The white upper housing of a robot's base, 500 a year, is seen from all sides and touched daily. Coordinates are from the floor under the axle, x forward.

It meets black lower mouldings along a seam that rises from z 77 at the tail to 113 near the nose, and is screwed to them from below at x -252, y ±122 and x 86, y ±117. Two M3 screws at x 38, y ±22 hold it from above, at z 211, to a bracket on the mast's core. The mast's covers, about 300 mm wide, continue it upward from z 240; the mast's core and its cables pass through. Tyres of 87.5 mm radius turn at z 87.5. A lidar, 73 mm across, sits level at x 75, z 212, on four M3 screws 32 mm square, its lead in the middle. A 12 mm power switch is at x -257, z 135.5. A camera looks out at x 128, z 120, through a pane tilted 54° from level. Plan limits: 440 x 342 mm.

Curved faces, screw bosses and a sensor seat in one visible part call for injection moulding. ABS gives a good white surface and takes knocks; the wall is 3 mm, except at the recesses and at the feet of the screw bosses.

The shape follows the mould's upward pull. The flanks lean in from about 170 mm half width at the bottom to 149 at z 240, so only the two shallow recesses in the nose's corners need slides.

The lidar stands on a round pedestal, 75 mm across at the top and flaring downward, which lifts its view clear of the nose. The wheel arches have a radius of 91 mm, 3.5 mm from the tyres.

The top has an opening of 111 x 272 mm for mast and cables. The ledge left round it is hidden later, so the gate goes there. Four bosses, 8.5 mm at their tips, take the screws from below. At its foot each boss is a tube with a 2.8 mm wall, where 1.8 mm is the usual limit on a 3 mm shell, so on the full shell sink marks would show over them. The shell is therefore thinned to about 2 mm there, by a groove up to 3 mm wide round each foot on the inside and a core that runs 1 mm into the shell. The largest ball that fits where tube and shell meet is then 3.0 mm across at the tail and 3.3 mm under the sloping nose, not 3.7 and 3.9 mm; a 1.8 mm tube on the full shell would give 3.3 mm. The core tapers by only 0.25° a side, because a thinner end would thicken the tube at its foot. The groove's floor is the shell's inner face moved up by 1 mm, which leaves at least 2 mm everywhere, on the flank too: the feet of the two tail bosses stand less than 1 mm from the flank, and a groove cut straight up at full width would leave under 1 mm of wall at the tail's corners. The pane has a flat rebated seat, so that it can be glued in.

CAD program (CadQuery, mm):

```python
"""Base shell."""

import math
import cadquery as cq

WALL = 3  # base and mast mouldings
SEAM = 0.4  # shadow gap between mouldings
DRAFT, SHUT_OFF = 1, 3  # degrees: on walls, and where steel shuts on steel
AXLE_Z = 87.5
HALF_WIDTH = 170
ARCH_R = 91
SHELL_ROWS = [(66, 290, 151, 170.5, 5, 4.4, 0), (104, 283.5, 148, 170, 5, 4.15, 0), (135, 276, 138, 167.5, 4.8, 3.6, 0), (180, 266, 119, 162, 4.6, 3.2, 0), (215, 257, 106, 156, 4.6, 3.2, 0.5), (240, 250, 96, 149, 4.6, 3.2, 1), (252, 246, 91, 145, 4.6, 3.2, 1.2)]
NECK_Z = 240
NECK_BLEND, PEDESTAL_BLEND, DECK_BLEND = 10, 8, 4
BELT_LINE = [(-300, 77), (-250, 79), (-185, 85), (-95, 100), (0, 109), (60, 109), (86, 110), (104, 113), (120, 108), (138, 101), (160, 93)]  # seam between shell and skirts
DECK_LINE = [(-300, 133), (-255, 137), (-220, 145), (-181, 159), (-157, 170), (-134, 184.5), (-118, 200), (-108, 216), (-101, 240), (-99, 256)]
NOSE_LINES = {  # at each y, from the mast to the front
    0: [(-24, 226), (28, 211), (75, 183), (113, 144), (162, 76)],
    60: [(-24, 234), (26, 210), (72, 179), (111, 145), (162, 84)],
    120: [(-24, 246), (17, 205), (62, 172), (108, 146), (162, 114)],
    180: [(-24, 254), (5, 200), (50, 169), (104, 151), (162, 140)],
}
LIDAR_X = 75
LIDAR_Z = 212
PEDESTAL_LINE = [(37.5, LIDAR_Z), (43.5, 180), (47.5, 150), (49.5, 110)]  # radius, z
LEAN = 9
MAST_ROWS = [(190, -72, 34, 57, 165, 2, 58), (240, -58, 34, 58, 151, 1.6, 56), (283, -40, 33, 58.5, 139, 1.7, 54), (328, -12, 33, 59, 127, 1.8, 52), (374, 10, 35, 59.5, 116, 1.8, 50), (460, 30, 42, 60.5, 101, 1.6, 46),
             (555, 38, 49, 61.5, 89, 2, 43), (640, 38.5, 53, 62, 81, 3, 40), (790, 39, 57, 63, 71, 5, 35), (930, 40, 59, 63.5, 64, 7, 32), (1190, 42, 61, 64.5, 55, 9, 28)]
MAST_FRONT = 66
SHELL_POSTS = [(-252, -122, 110), (-252, 122, 110), (86, -117, 128), (86, 117, 128)]  # x, y, and where skirt and shell meet
BUTTON_X, BUTTON_Z, BUTTON_D = -257, 135.5, 12
PLINTH_W, PLINTH_Z, PLINTH_SCREWS = 62, 211, [(38, -22), (38, 22)]
WINDOW_AT = (128, 0, 120)
WINDOW_TILT = 54
WINDOW_SIZE = (12, 66)
DIMPLE_AT, DIMPLE_AIM, DIMPLE_SLANT, DIMPLE_SIZE = (128, 123, 117), 40, 19, (54, 13)
LIDAR_HOLES = 32
SIN, COS = math.sin(math.radians(LEAN)), math.cos(math.radians(LEAN))
SIDES = (-1, 1)  # right, left


def tan(degrees):
    return math.tan(math.radians(degrees))


def row_at(rows, z):
    """The row at z, on curves that pass through the given rows and never overshoot them."""
    rates = [[(v - u) / (b[0] - a[0]) for u, v in zip(a, b)] for a, b in zip(rows, rows[1:])]
    slopes = [rates[0], *([2 * p * q / (p + q) if p * q > 0 else 0 for p, q in zip(a, b)] for a, b in zip(rates, rates[1:])), rates[-1]]
    k = min(max(sum(r[0] <= z for r in rows) - 1, 0), len(rows) - 2)
    h = rows[k + 1][0] - rows[k][0]
    t = (z - rows[k][0]) / h
    return [(1 + 2 * t) * (1 - t) ** 2 * a + t * (1 - t) ** 2 * h * p + t * t * (3 - 2 * t) * b + t * t * (t - 1) * h * q for a, b, p, q in zip(rows[k], rows[k + 1], slopes[k], slopes[k + 1])]


def steps(first, last, count):
    return [first + (last - first) * k / (count - 1) for k in range(count)]


def side_curve(points, inset=0, y=0, count=24):
    """A spline through (x, z) points at y, moved by inset to the right of its direction."""
    line = cq.Edge.makeSpline([cq.Vector(x, y, z) for x, z in points])
    moved = []
    for t in steps(0, 1, count):
        way = line.tangentAt(t)
        moved.append(line.positionAt(t) + cq.Vector(way.z, 0, -way.x) * inset)
    return cq.Edge.makeSpline(moved, parameters=list(range(count)))


def closed(curve, *corners):
    """The face that a side curve closes with straight lines through further (x, z) corners."""
    start, end = curve.startPoint(), curve.endPoint()
    path = [end, *(cq.Vector(x, start.y, z) for x, z in corners), start]
    return cq.Face.makeFromWires(cq.Wire.assembleEdges([curve, *(cq.Edge.makeLine(a, b) for a, b in zip(path, path[1:]))]))


def across(curve, *corners, width=600):
    """That face drawn out to both sides."""
    return cq.Solid.extrudeLinear(closed(curve, *corners).translate(cq.Vector(0, -width / 2, 0)), cq.Vector(0, width, 0))


def plan(rows, z, inset):
    """The base's outline at z: two superellipse halves, tail and nose, that meet in the wheel arches."""
    row, above = row_at(rows, z), row_at(rows, z + 1)
    tail, nose, half = (row[i] - inset * math.hypot(1, above[i] - row[i]) for i in (1, 2, 3))
    halves = []
    for way, length, n in ((-1, tail, row[4]), (1, nose, row[5])):
        points = []
        for turn in steps(-math.pi / 2, math.pi / 2, 19):
            c, s = abs(math.cos(turn)), math.sin(turn)
            r = (c ** n + abs(s) ** n) ** (-1 / n)
            x = way * r * c * length
            points.append(cq.Vector(x, way * r * s * (half - x * tan(row[6])), z))
        pace = length * math.pi / 18
        tangents = [cq.Vector(way, tan(row[6]), 0) * pace, cq.Vector(-way, tan(row[6]), 0) * pace]
        halves.append(cq.Edge.makeSpline(points, tangents, parameters=list(range(19)), scale=False))
    return cq.Wire.assembleEdges(halves)


def wall_loft(rows, inset):
    return cq.Solid.makeLoft([plan(rows, z, inset) for z in steps(rows[0][0], rows[-1][0], 6)])


def inset_polygon(points, inset):
    """An anticlockwise polygon with each side moved inward."""
    out = []
    for a, b, c in zip(points[-1:] + points[:-1], points, points[1:] + points[:1]):
        u, v = (cq.Vector(b) - cq.Vector(a)).normalized(), (cq.Vector(c) - cq.Vector(b)).normalized()
        out.append(cq.Vector(b) + cq.Vector(-u.y - v.y, u.x + v.x, 0) * (inset / (1 + u.dot(v))))
    return out


def mast_corners(z, inset=0):
    """Corners of the mast's level section at z, from the rear right round the front; the flanks run on past the rear face."""
    _, crease, shoulder, edge, half, fall, flat = row_at(MAST_ROWS, z)
    rear = crease - 60
    right = [(rear, -half - (crease - rear) * tan(DRAFT)), (crease, -half), (shoulder, fall - half), (edge, -flat)]
    outline = [*right, (MAST_FRONT, 0), *((n, -y) for n, y in right[::-1])]
    return [cq.Vector((p.x - z * SIN) / COS, p.y, z) for p in inset_polygon(outline, inset)]


def nose_body(inset=0):
    lines = sorted((side * y, line) for y, line in NOSE_LINES.items() for side in ((1, -1) if y else (1,)))
    curves = [side_curve(line, inset, y, 12) for y, line in lines]
    sections = [closed(c, (c.endPoint().x, 40), (c.startPoint().x, 40)).outerWire() for c in curves]
    return cq.Workplane(obj=cq.Solid.makeLoft(sections))


def neck_body(inset=0):
    """The mast's front facets, carried down into the nose."""
    sections = []
    for z in (150, 260):
        p = [a + (b - a) * ((z - NECK_Z) / 10) for a, b in zip(mast_corners(NECK_Z, inset), mast_corners(NECK_Z + 10, inset))]
        right, left = (p[a] + (p[b] - p[a]) * ((200 - abs(p[a].y)) / abs(p[b].y - p[a].y)) for a, b in ((3, 2), (5, 6)))
        path = [p[5], left, cq.Vector(-320, 200, z), cq.Vector(-320, -200, z), right, p[3]]
        sections.append(cq.Wire.assembleEdges([cq.Edge.makeThreePointArc(*p[3:6]), *(cq.Edge.makeLine(a, b) for a, b in zip(path, path[1:]))]))
    return cq.Workplane(obj=cq.Solid.makeLoft(sections, True))


def pedestal(inset):
    return (
        cq.Workplane("XZ")
        .spline([(LIDAR_X - r + inset, min(z, LIDAR_Z - inset)) for r, z in PEDESTAL_LINE])
        .lineTo(LIDAR_X, PEDESTAL_LINE[-1][1])
        .lineTo(LIDAR_X, LIDAR_Z - inset)
        .close()
        .revolve(360, (LIDAR_X, 0), (LIDAR_X, 1))
    )


def rounded(workplane, width, length, radius):
    """A rounded rectangle about the workplane's origin."""
    return workplane.rect(width - 2 * radius, length - 2 * radius).offset2D(radius)


def seam_of(*parts):
    """A test for the edges of a union along which its parts meet."""
    old = cq.Compound.makeCompound([e for part in parts for e in part.edges().vals()])
    return lambda e: cq.Vertex.makeVertex(*e.positionAt(0.5).toTuple()).distance(old) > 0.001


def base_body(inset=0):
    """The white base as a solid: flanks, scooped tail deck, neck, nose and lidar pedestal."""
    nose, neck = nose_body(inset), neck_body(inset)
    nose = (
        nose.union(neck)
        .edges()
        .filter(lambda e: e.Center().x > NOSE_LINES[0][0][0] + 10 and abs(e.Center().y) < HALF_WIDTH)
        .filter(seam_of(nose, neck))
        .fillet(NECK_BLEND + inset)
    )
    front = (
        cq.Workplane("XZ", origin=(0, 178, 0))
        .polyline([(170, 270), (-45, 270), (-45, 152), (-10, 152), (-10, 50), (170, 50)])
        .close()
        .extrude(356)
        .cut(nose)
    )
    button = cq.Vertex.makeVertex(BUTTON_X, 0, BUTTON_Z)
    body = (
        cq.Workplane(obj=wall_loft(SHELL_ROWS, inset))
        .cut(front)
        .cut(across(side_curve(DECK_LINE, inset), (-99, 280), (-310, 280)))
        .edges()
        .sort(lambda e: e.distance(button))[0]
        .fillet(DECK_BLEND - inset)
    )
    lidar = pedestal(inset)
    body = (
        body.union(lidar)
        .edges("%BSPLINE")
        .filter(lambda e: e.BoundingBox().ylen > 1)
        .filter(seam_of(body, lidar))
        .fillet(PEDESTAL_BLEND + inset)
    )
    plinth = rounded(cq.Workplane(origin=(44, 0, PLINTH_Z - inset)), 48, PLINTH_W - 2 * inset, 5 - inset).extrude(-24, taper=-3)
    return body.union(plinth).cut(cq.Workplane(origin=(0, 0, NECK_Z - inset)).rect(800, 800).extrude(50))


def below_belt(rise=0):
    return across(side_curve(BELT_LINE, -rise, count=48), (300, 98 + rise), (300, -60), (-400, -60), (-400, 77 + rise))


def arch(radius=ARCH_R):
    return cq.Workplane("XZ", origin=(0, 350, AXLE_Z)).circle(radius).extrude(700)


def posts(tips, d, length, way=1, draft=0.5):
    """Drafted bosses, d across at their tips, growing up (way 1) or down (-1) from each tip."""
    cones = [cq.Solid.makeCone(d / 2, d / 2 + length * tan(draft), length, cq.Vector(*tip), cq.Vector(0, 0, way)) for tip in tips]
    return cq.Workplane(obj=cq.Compound.makeCompound(cones))


WINDOW = cq.Plane(cq.Location(WINDOW_AT, (0, WINDOW_TILT, 0)))
POST_ENDS = [(x, y, z + 36) for x, y, z in SHELL_POSTS]  # above the wall


def dimple_tool(side):
    # The recess in the nose's corner is half a wall deep and its sides run along x
    x, y, z = DIMPLE_AT
    place = cq.Plane((x - 20, side * y, z), xDir=(0, 0, 1), normal=(1, side * tan(DIMPLE_AIM), 0))
    outline = cq.Workplane(place).slot2D(*DIMPLE_SIZE, 90 + side * DIMPLE_SLANT).val()
    tool = cq.Solid.extrudeLinear(cq.Face.makeFromWires(outline), cq.Vector(50, 0, 0))
    return cq.Workplane(obj=tool).cut(wall_loft(SHELL_ROWS, WALL / 2))


def neck_opening():
    corners = [(-90, -136), (-11, -136), (21, -46), (21, 46), (-11, 136), (-90, 136), (-90, -136)]
    outline = cq.Sketch().polygon(corners).vertices().fillet(6)
    return cq.Workplane(origin=(0, 0, NECK_Z + 1)).placeSketch(outline).extrude(-WALL - 1.5, taper=3)


def above_window(offset=0):
    """All that lies outside the window's plane."""
    return cq.Workplane(WINDOW).workplane(offset=offset).rect(200, 200).extrude(100)


def window_tool():
    outline = rounded(cq.Workplane(origin=(WINDOW_AT[0] + 3, 0, 102)), WINDOW_SIZE[0] - 2, WINDOW_SIZE[1] - 2, 1.5)
    return outline.extrude(40, taper=-SHUT_OFF).intersect(above_window(-0.5))


def pane_outline(play=0):
    return rounded(cq.Workplane(WINDOW).center(4.5, 0), 26 + 2 * play, WINDOW_SIZE[1] + 10 + 2 * play, 3 + play)


# flat seat for the nose window
land = (
    rounded(cq.Workplane(origin=(WINDOW_AT[0] + 2.5, 0, 100)), WINDOW_SIZE[0] + 7, WINDOW_SIZE[1] + 14, 2)
    .extrude(40, taper=-DRAFT)
    .intersect(above_window())
)
# where the wall curves in across that seat
rebate = cq.Solid.extrudeLinear(cq.Face.makeFromWires(pane_outline(0.8).val()), cq.Vector(0, 0, -3))
# cored into the wall
bosses = posts(SHELL_POSTS, 8.5, 36).cut(posts(POST_ENDS, 3.25, 36, -1, 0.25))

inside = base_body(WALL)
# at the bosses' feet the wall's inner face lies 1 higher, against sink marks; at least 2 is left
grooves = posts(POST_ENDS, 14.8, 36, -1).intersect(inside.translate((0, 0, 1)))
room = (
    inside.union(grooves)
    .cut(land)
    .cut(bosses)
    .cut(posts([(BUTTON_X, 0, BUTTON_Z - WALL)], BUTTON_D + 10, 5, draft=3))
)

shell = base_body().cut(room).cut(below_belt(SEAM)).cut(arch()).cut(neck_opening())
for side in SIDES:
    shell = shell.cut(dimple_tool(side))
shell = (
    shell.cut(window_tool())
    .cut(rebate)
    .cut(posts([(BUTTON_X, 0, BUTTON_Z)], BUTTON_D + 4.5, 5, draft=3))
    .copyWorkplane(cq.Workplane(origin=(BUTTON_X, 0, BUTTON_Z)))
    .hole(BUTTON_D + 0.3, WALL)
    .copyWorkplane(cq.Workplane(origin=(0, 0, PLINTH_Z)))
    .pushPoints(PLINTH_SCREWS)
    .hole(3.6, WALL)
    .copyWorkplane(cq.Workplane(origin=(LIDAR_X, 0, LIDAR_Z)))
    .rarray(LIDAR_HOLES, LIDAR_HOLES, 2, 2)
    .hole(3.6, WALL)
    .copyWorkplane(cq.Workplane(origin=(LIDAR_X, 0, LIDAR_Z)))
    .hole(16, WALL)
)

result = shell
```
